- Holds the magnets on a servo motor's rotor if the glue lets go.
- Magnets: 32, about 39 g each, in four rows of eight; each row is 40 mm long, 160 mm in all. Their crowns lie on a 108 mm circle, and their centres of mass at a radius of about 51 mm.
- Stator bore round it: 110 mm. Keep at least 0.5 mm of running gap a side.
- Speed up to 2,000 rpm, in a field with slot ripple that heats anything conducting.
- The rotor can reach well over 100 °C.
- One a motor, 3,000 a year.

Only 1 mm lies between magnets and stator, and 0.5 mm of it must stay free, so the wall can be at most 0.5 mm.

At 2,000 rpm a magnet pulls outwards with 0.039 × 0.051 × 209² = 87 N. Eight of them put 8 × 87 / 2π = 111 N of hoop tension into each 40 mm row. A 0.3 mm wall has 12 mm² there, so it sees about 9 MPa, a small load for glass fibre. The running gap is then 0.7 mm.

A thin steel sleeve would also be strong enough, but slot ripple would drive eddy currents in it. Glass tape in epoxy doesn't conduct. It is wound wet on the finished rotor and cured, so it lies tight on the crowns without a press fit over brittle magnets. The wall is even over the full 160 mm.

The part in OpenSCAD (millimetres):

```openscad
// Bandage.

$fn = 360;

CORE_L = 160;
ROTOR_D = 100;
MAGNET_T = 4;
BANDAGE_T = 0.3;

eps = 0.01;

module tube(bore, outside, length) {
    difference() {
        cylinder(d = outside, h = length);
        translate([0, 0, -eps])
            cylinder(d = bore, h = length + 2 * eps);
    }
}

tube(ROTOR_D + 2 * MAGNET_T, ROTOR_D + 2 * (MAGNET_T + BANDAGE_T), CORE_L);
```
